- Joins the hip servo and the knee servo of a small walking robot into one rigid thigh.
- Datum: the hip servo's axis, which runs across the leg. Distances down and back from it, in mm.
- Both cases are 40.5 across the leg, 20 thick and 40 long, with the axis 10 from one end.
- The hip servo's long end points straight down. The knee axis lies 56 down and 22 back; that servo's long end points forward and up, 65° from vertical.
- Pilot holes for 2 mm tapping screws, as (along the case from its axis, across): output face (20.5, ±7) and (27.5, 0); opposite face (12.5, ±7) and (27.5, ±7). The output faces outward, so the legs are mirrored.
- Brackets of the next links swing past both sides, 25 or more from the case's middle.
- Each servo can stall at 1.67 N m.
- 2,000 a year, painted parts, indoor use.

Two servos at a fixed angle need two parallel faces with accurate holes. A U-channel of 1 mm aluminium 5052-H32 gives that with two bends, and each flat side holds the screws of both servos, so the 65° does not depend on bending. Holes close to a fold are drilled after it.

The channel is 40.9 mm wide inside for the 40.5 mm cases, which allows for paint and bend scatter. Its web runs down the front, 11.5 mm ahead of the hip axis, and the sides reach back 10 mm, level with the hip case. The screw heads stand 23 mm from the middle and pass at least 2 mm under the swinging brackets.

Both sides carry the same nine holes, five for the hip and four for the knee, which serve either face of a servo. One piece therefore fits both legs.

At the knee, two screws 9.9 mm apart hold the output face. If they took the whole stall torque, each would carry 169 N, or 84 MPa of bearing pressure in the sheet. The two screws opposite share it.

The part in CadQuery (millimetres):

```python
"""Thigh channel. Lies on its front, with y down the thigh from the hip pitch axis."""

import math
import cadquery as cq

T = 1.0
BEND_R = 1.0
SETBACK = BEND_R + T  # from the outside corner of a square bend to its flat
CORNER_R = 1.0
SCREW_HOLE = 2.2
SERVO_H = 40.5
ROW_2 = 20.5
ROW_3 = 27.5
ROW_HALF = 7.0
FIT = 0.4


def pair(row):
    return [(row, -ROW_HALF), (row, ROW_HALF)]


DRIVE_HOLES = [*pair(ROW_2), (ROW_3, 0)]
FLANGE_HOLES = [*DRIVE_HOLES, *pair(ROW_3)]  # serves either face of a servo
CHANNEL = SERVO_H + FIT + 2 * T  # outside width of all that is screwed across a servo
KNEE_BACK, KNEE_DOWN, KNEE_SET = 22.0, 56.0, 65.0  # the knee servo is set at this angle to the hip servo
THIGH_FRONT, THIGH_REAR = 11.5, 10.0
THIGH_TOP, THIGH_BOTTOM, THIGH_REAR_BOTTOM = 17.5, 55.0, 47.5


def on_knee_servo(x, y):
    """A point of the knee servo's face, as (back, down) from the hip pitch axis."""
    sin, cos = math.sin(math.radians(KNEE_SET)), math.cos(math.radians(KNEE_SET))
    return KNEE_BACK - x * sin + y * cos, KNEE_DOWN - x * cos - y * sin


KNEE_HOLES = [(ROW_3, 0), (ROW_2, ROW_HALF), *pair(ROW_3)]

x, depth = CHANNEL / 2 - SETBACK, THIGH_FRONT + THIGH_REAR
places = [*((across, row) for row, across in FLANGE_HOLES), *(on_knee_servo(*hole) for hole in KNEE_HOLES)]
diagonal = math.sqrt(0.5)

# Half of the front plate, with its bend
front = (
    cq.Workplane("XZ", origin=(0, THIGH_TOP, 0))
    .moveTo(0, 0)
    .lineTo(x, 0)
    .threePointArc((x + SETBACK * diagonal, SETBACK - SETBACK * diagonal), (x + SETBACK, SETBACK))
    .lineTo(x + BEND_R, SETBACK)
    .threePointArc((x + BEND_R * diagonal, SETBACK - BEND_R * diagonal), (x, T))
    .lineTo(0, T)
    .close()
    .extrude(THIGH_TOP - THIGH_BOTTOM)
)

flange = (
    cq.Workplane("YZ", origin=(x + BEND_R, 0, 0))
    .polyline([(THIGH_TOP, SETBACK), (THIGH_BOTTOM, SETBACK), (THIGH_REAR_BOTTOM, depth), (THIGH_TOP, depth)])
    .close()
    .extrude(T)
    .edges("|X and >Z")
    .fillet(CORNER_R)
    .faces(">X")
    .workplane(origin=(0, 0, 0))
    .pushPoints([(down, THIGH_FRONT + back) for back, down in places])
    .hole(SCREW_HOLE)
)

result = front.union(flange).mirror("YZ", union=True)
```
